- A fold-down standing platform at the rear of a pallet truck.
- Datum: the hinge axis, with the platform folded down; x across, distances outward.
- Hinges: two pairs of cheeks at x ±145, 25 mm apart, with 16 mm pins in bushes of 18 mm outside diameter.
- Stops: a fixed block between each pair has two faces, each 17 mm from the axis. One stops the platform upright, the other holds it level from above, within 30 mm inward of the axis.
- Floor scanner: 155 mm wide on the centre line, it reaches 130 out. Its plugs must be reachable from above.
- A gas spring's lever is screwed to the tread at x 256, 66 and 90 out, with M8.
- A pressure pad of 440 x 240 mm lies on the tread, centred 298 out.
- Load: a driver of 120 kg, at worst on the edge 440 out.
- 150 a year.

The driver at the edge makes 1,177 N x 0.44 m = 518 N m, and it all passes through two narrow lugs. A ductile iron casting puts metal there and keeps the tread thin, in one piece. Sand casting suits 150 a year.

The tread is 8 mm thick inside a rim 35 mm deep and 13 wide, drafted by 2 degrees. Along the hinge side the rim is 22 mm wide, because the lugs twist it. The tread tapers from 570 to 512 mm and ends 448 out. A notch 165 mm wide, 148 out, clears the scanner.

Each lug is cast 28 mm wide and milled to 22 for the 25 mm gap. Through its 18 mm bore it sees 67 MPa, or 133 if one lug takes everything. Its heel reaches 30 mm past the pin and bears up under the stop, and the tread face lies 17 mm from the axis, so one plane meets both stop faces.

The lever's two threads have twins on the other side, which hold the casting for milling.

CAD program (FreeCAD, mm):

```python
"""Platform, drawn upright: x runs along the hinge axis, z is the brief's distance outward, and the tread faces -y."""

import math
import FreeCAD as App
import Part
from FreeCAD import Vector

X = Vector(1, 0, 0)
Y = Vector(0, 1, 0)
SIDES = (-1, 1)
PLATFORM_LOW, PLATFORM_END, PLATFORM_HALF, PLATFORM_TIP = 30, 448, 285, 256  # from the hinge
PLATFORM_FACE, PLATFORM_H, PLATFORM_DECK, PLATFORM_RIM, PLATFORM_BEAM, PLATFORM_DRAFT = -17, 35, 8, 13, 22, 2
NOTCH_HALF, NOTCH_TOP = 82.5, 148
LUG_X = 145
LUG_W = 22
HEEL = 30
PLATFORM_PIN = 16
LUG_CAST, LUG_CUTTER, LUG_MILLED = 28, 16, 21.5  # the lugs are cast wide and their sides milled
LEVER_X = 246
LEVER_T = 20
LEVER_SCREWS = (66, 90)


def contour(points, y, shrink=0):
    """A closed wire at height y through rounded corners (x, z, radius), counterclockwise in x and z, moved inward by shrink."""
    spots, stops = [Vector(p[0], y, p[1]) for p in points], []
    for k, p in enumerate(points):
        here, radius = spots[k], p[2]
        back = (spots[k - 1] - here).normalize()
        on = (spots[(k + 1) % len(spots)] - here).normalize()
        half = math.acos(back.dot(on)) / 2
        reach = radius / math.tan(half)
        inward = (back + on).normalize()
        centre = here + inward * (radius / math.sin(half))
        convex = back.z * on.x - back.x * on.z > 0
        new_radius = radius - shrink if convex else radius + shrink
        scale = new_radius / radius
        first = centre + (here + back * reach - centre) * scale
        last = centre + (here + on * reach - centre) * scale
        stops.append((first, centre - inward * new_radius, last))
    edges = []
    for k, (first, middle, last) in enumerate(stops):
        edges.append(Part.Arc(first, middle, last).toShape())
        edges.append(Part.LineSegment(last, stops[(k + 1) % len(stops)][0]).toShape())
    return Part.Wire(edges)


def both_sides(points):
    """A right half, closed by its mirror image."""
    return points + [(-p[0], *p[1:]) for p in reversed(points)]


def drafted(points, start, end):
    """A solid from y = start to y = end, narrowing by the draft."""
    shrink = abs(end - start) * math.tan(math.radians(PLATFORM_DRAFT))
    return Part.makeLoft([contour(points, start), contour(points, end, shrink)], True, True)


def pegs(d, points, way, length):
    return [Part.makeCylinder(d / 2, length, p, way) for p in points]


def platform_outline(inset=0, lugs=True, front=0):
    low, lug = PLATFORM_LOW + max(inset, front), LUG_CAST / 2
    tongue = [(LUG_X - lug, low, 4), (LUG_X - lug, -HEEL, 3), (LUG_X + lug, -HEEL, 3), (LUG_X + lug, low, 4)] if lugs else []
    return both_sides([
        (NOTCH_HALF + inset, NOTCH_TOP + inset, 12 + inset),
        (NOTCH_HALF + inset, low, 8),
        *tongue,
        (PLATFORM_HALF - inset, low, 8),
        (PLATFORM_TIP - inset, PLATFORM_END - inset, 42 - inset),
    ])


def platform_casting():
    """Parted on its tread face. The front rim is a beam that the lugs twist."""
    top, floor = PLATFORM_FACE + PLATFORM_H, PLATFORM_FACE + PLATFORM_DECK
    body = drafted(platform_outline(), PLATFORM_FACE, top)
    pocket = drafted(platform_outline(PLATFORM_RIM, False, PLATFORM_BEAM), top, floor)
    platform = body.cut(pocket)
    if platform.ShapeType != "Solid":
        platform = platform.Solids[0]
    return platform.makeFillet(5, [e for e in platform.Edges if abs(e.CenterOfMass.y - floor) < 1e-3])


def lug_slot(x):
    """The path of the cutter along one side of a lug, open past the heel."""
    r, (low, high) = LUG_CUTTER / 2, LUG_RUN
    a, b = Vector(x - r, -PLATFORM_H, low), Vector(x + r, -PLATFORM_H, low)
    c, d = Vector(x + r, -PLATFORM_H, high), Vector(x - r, -PLATFORM_H, high)
    wire = Part.Wire([
        Part.LineSegment(a, b).toShape(),
        Part.LineSegment(b, c).toShape(),
        Part.Arc(c, Vector(x, -PLATFORM_H, high + r), d).toShape(),
        Part.LineSegment(d, a).toShape(),
    ])
    return Part.Face(wire).extrude(Y * (2 * PLATFORM_H))


LUG_SIDES = [s * LUG_X + t * (LUG_W + LUG_CUTTER) / 2 for s in SIDES for t in SIDES]
LUG_RUN = (-HEEL - LUG_CUTTER, LUG_MILLED)
PLATFORM_HOLES = [Vector(s * (LEVER_X + LEVER_T / 2), PLATFORM_FACE, z) for s in SIDES for z in LEVER_SCREWS]  # the lever's pair and its twin hold the casting on the mill

platform = platform_casting()
for x in LUG_SIDES:
    platform = platform.cut(lug_slot(x))
for peg in pegs(PLATFORM_PIN + 2, [Vector(s * LUG_X - LUG_W, 0, 0) for s in SIDES], X, 2 * LUG_W):
    platform = platform.cut(peg)
for peg in pegs(8, PLATFORM_HOLES, Y, PLATFORM_DECK):
    platform = platform.cut(peg)

result = platform.removeSplitter()
Part.show(result)
```
